Couples a plain motor shaft to a sun gear. Heights are from the hub's motor end.
- Motor shaft: 19 mm, reaching 20 in. It is released and clamped again at every motor change.
- Clamp collar: 23 mm bore, 3 to 17 high, with a 22 x 1.2 circlip to keep it there when slack.
- Bearing 30 x 55 x 13, from 21 to 34, with a 30 mm circlip on its motor side.
- Sun gear: its teeth seat on the hub's far end, at 51. Its shank is 13.03 mm to 19 deep, then a knurl, nominally 11.03, to 27 deep.
- Room beyond the bearing: 40 mm bore up to 37, then 25 mm.
- Peak 39.4 N·m, up to 6,000 rpm.
- 1,500 a year.

A shaft that is clamped and freed again and again needs a springy grip, so the motor end is four fingers, made by two crossed saw cuts 1.5 wide and 18 deep. They are about 2 mm thick and thin to 1.25 at a 4 mm neck, where they bend. Tempered 42CrMo4 lets them spring back without hardening after slitting.

The 19.01 mm bore is 21 deep, so the shaft doesn't touch bottom. A groove at the fingertips takes the collar's circlip; the 30 mm journal's shoulder stops it on the other side.

A 36 mm flange backs the bearing. Beyond it a 22 mm nose passes through the 25 mm opening and holds the sun in a 13 mm bore with an 11 mm one behind. The hub is turned, the journal ground, and both main bores ground from that journal.

CAD program (build123d, mm):

```python
"""Input hub, drawn upwards from its motor end. Names in capitals that end in _Z are heights above the motor's face, which lies 20 mm lower."""

import math
from build123d import *

EDGE = 0.3  # broken edges
LEAD = 0.5  # lead-in chamfers
ACCESS_Z = 30
BEARING_GRIP = 0.01  # journals about k5, housing seats about M7
SLIP = 0.03
CLOSE = 0.01  # play where it would move a gear off its centre
MOTOR_BORE, MOTOR_SHAFT_L = 19 + CLOSE, 40  # about 19 G6
SHANK_D = 13
SHANK_BORE_L = 20
SHANK_MOUTH = 1
KNURL_BORE = 11
IN_BEARING = dict(bore=30, d=55, w=13, corner=1, ball=7.1, balls=11, seal=50)
HUB_CLIP = dict(groove=28.6, slot=1.6, t=1.5, lug=5, back=3.5, hole=2, gap=4.2)
COLLAR_CLIP = dict(groove=21, slot=1.3, t=1.2, lug=4.2, back=2.8, hole=2, gap=3.6)
RELIEF_W, RELIEF_DEPTH = 1.5, 0.25  # run-out for the grinding wheel
COLLAR_W = 14
COLLAR_BORE = 23
SLIT_W, SLIT_L = 1.5, 18
FINGER_D = COLLAR_BORE - SLIP
FINGER_TIP_D, COLLAR_FLOAT = 22, 0.1  # a circlip on the tips keeps the slack collar's screw at ACCESS_Z, where a key reaches it through the housing
FINGER_NECK_D, FINGER_NECK_L = 21.5, 4  # where the fingers bend
HUB_FLANGE_D, HUB_FLANGE_T, HUB_NOSE_D = 36, 2, 22
HUB_Z = 20
IN_BEARING_Z = 41
SUN_Z = 71
LEDGE_Z = IN_BEARING_Z + IN_BEARING["w"]
COLLAR_Z = ACCESS_Z - COLLAR_W / 2
HUB_L = SUN_Z - HUB_Z
MOTOR_BORE_L = MOTOR_SHAFT_L + 1 - HUB_Z


def chamfered(corners):
    """The points (diameter, z) of a turned outline; a third number chamfers that square corner."""
    points = []
    for k, (d, z, *size) in enumerate(corners):
        if not size:
            points.append((d, z))
            continue
        for other in (corners[k - 1], corners[(k + 1) % len(corners)]):
            share = size[0] / math.hypot((other[0] - d) / 2, other[1] - z)
            points.append((d + (other[0] - d) * share, z + (other[1] - z) * share))
    return points


def half_section(*corners):
    """The sketch that a turned piece is revolved from."""
    with BuildSketch(Plane.XZ) as section:
        with BuildLine():
            Polyline(*[(d / 2, z) for d, z in chamfered(corners)], close=True)
        make_face()
    return section.sketch


def groove(d, clip, z):
    """The corners of a circlip's or O-ring's groove in the diameter d, going up from z."""
    return [(d, z), (clip["groove"], z), (clip["groove"], z + clip["slot"]), (d, z + clip["slot"])]


def relief(d, z):
    """The corners of a grinding relief at a journal's shoulder, going up from z."""
    return [(d - 2 * RELIEF_DEPTH, z), (d - 2 * RELIEF_DEPTH, z + RELIEF_W), (d, z + RELIEF_W)]


def relief_under(d, z):
    """The same under a shoulder, going up to z."""
    return [(across, z - h) for across, h in reversed(relief(d, 0))]


journal_d, clip_z, flange_z = IN_BEARING["bore"] + BEARING_GRIP, IN_BEARING_Z - HUB_CLIP["slot"] - HUB_Z, LEDGE_Z - HUB_Z
grip_z, stop_z = COLLAR_Z - COLLAR_FLOAT - HUB_Z, COLLAR_Z + COLLAR_W - HUB_Z
tip_z, neck_z, nose_z, step_z = grip_z - COLLAR_CLIP["slot"], stop_z - FINGER_NECK_L, flange_z + HUB_FLANGE_T, HUB_L - SHANK_BORE_L
with BuildPart() as hub:
    revolve(half_section(
        (MOTOR_BORE, 0, LEAD), (FINGER_TIP_D, 0, EDGE), *groove(FINGER_TIP_D, COLLAR_CLIP, tip_z)[:-1], (FINGER_D, grip_z, EDGE), (FINGER_D, neck_z),
        (FINGER_NECK_D, neck_z), (FINGER_NECK_D, stop_z), (journal_d, stop_z, LEAD), *groove(journal_d, HUB_CLIP, clip_z), *relief_under(journal_d, flange_z),
        (HUB_FLANGE_D, flange_z, EDGE), (HUB_FLANGE_D, nose_z, EDGE), (HUB_NOSE_D, nose_z), (HUB_NOSE_D, HUB_L, LEAD), (SHANK_D, HUB_L, SHANK_MOUTH),
        (SHANK_D, step_z), (KNURL_BORE, step_z, EDGE), (KNURL_BORE, MOTOR_BORE_L), (MOTOR_BORE, MOTOR_BORE_L)), Axis.Z)
    # Two saw cuts make four fingers
    with BuildSketch():
        Rectangle(HUB_FLANGE_D, SLIT_W)
        Rectangle(SLIT_W, HUB_FLANGE_D)
    extrude(amount=SLIT_L, mode=Mode.SUBTRACT)

result = hub.part
```
